We need the driven gear that turns a desk robot's head, at 10 rpm and 30,000 pieces a year. It must also act as the slipping member of a clutch.

Take its upper face as z = 0. The pinion has 17 teeth of module 0.8 and 20°, reaches from z = -6.5 to 1.5, and runs at a centre distance of 34.15 mm. The ratio is 4:1.

The gear turns freely on a 28.4 mm journal under a flange 50 mm across. A wave washer, 29 × 34 mm and 1.5 mm high as fitted, presses it up against that flange with 35 N. The washer rests on a plate 47 mm across, whose top is at z = -3.9 and underside at z = -5.9. Slip comes at 0.25 N m. Room air may be damp or dry, and the mesh must not tighten.

Four to one on 17 teeth means 68, with a pitch diameter of 54.4 mm. The nominal centre distance would be 34.0 mm, so the given 34.15 leaves room for float. A nylon gear would use some of that up as it takes in moisture. Glass-filled PBT hardly swells, and moulding forms teeth and bore in one shot.

The tooth load is small: 0.25 N m at 27.2 mm is 9.2 N, which gives roughly 4 MPa at the root of a 6 mm wide tooth.

Washer and plate have to fit inside the gear's own height. I therefore hollow it from below to 48 mm across, leaving a 2.4 mm web for the clutch and a rim 2.2 mm thick under the teeth. The plate clears that rim by 0.5 mm. A 0.6 mm radius joins web and rim. The bore is 28.6 mm, so only friction drives the journal.

CAD program (CadQuery, mm):

```python
"""Pan wheel. Free on its journal; friction alone turns the head."""

from math import acos, cos, pi, radians, sin, tan
import cadquery as cq

WALL = 2.4
DRAFT = 1.0
ROOT = 0.6
GAP = 0.2  # the bore's play on its journal, on the diameter
MODULE = 0.8
WHEEL_TEETH = 68
BACKLASH = 0.14
GEAR_FACE = 6
WHEEL_RIM = 48
COLLAR = 28.4


def gear_outline(teeth):
    """The closed outline of involute teeth of 20 degrees, with a gap centred on +x."""
    pitch = MODULE * teeth / 2
    base, tip, root = pitch * cos(radians(20)), pitch + MODULE, pitch - 1.25 * MODULE
    involute = lambda r: tan(acos(min(base / r, 1))) - acos(min(base / r, 1))
    half = lambda r: (pi * MODULE - BACKLASH) / (4 * pitch) + involute(pitch) - involute(r)
    polar = lambda r, a: (r * cos(a), r * sin(a))
    step = 2 * pi / teeth
    outline = cq.Workplane("XY").moveTo(root, 0)
    for k in range(teeth):
        a = (k + 0.5) * step
        outline = (
            outline.lineTo(*polar(root, a - half(root)))
            .threePointArc(polar(pitch, a - half(pitch)), polar(tip, a - half(tip)))
            .lineTo(*polar(tip, a + half(tip)))
            .threePointArc(polar(pitch, a + half(pitch)), polar(root, a + half(root)))
        )
        if k < teeth - 1:
            outline = outline.lineTo(*polar(root, a + step / 2))
    return outline.close()


# The drafted recess inside the rim, rounded at its floor
depth = GEAR_FACE - WALL
recess = (
    cq.Workplane("XZ")
    .polyline([
        (0, -WALL),
        (WHEEL_RIM / 2, -WALL),
        (WHEEL_RIM / 2 + depth * tan(radians(DRAFT)), -GEAR_FACE),
        (0, -GEAR_FACE),
    ])
    .close()
    .revolve(360, (0, 0, 0), (0, 1, 0))
    .faces(">Z")
    .edges()
    .fillet(ROOT)
)

wheel = (
    gear_outline(WHEEL_TEETH)
    .moveTo(0, 0)
    .circle((COLLAR + GAP) / 2)
    .extrude(-GEAR_FACE)
    .cut(recess)
)

result = wheel
```
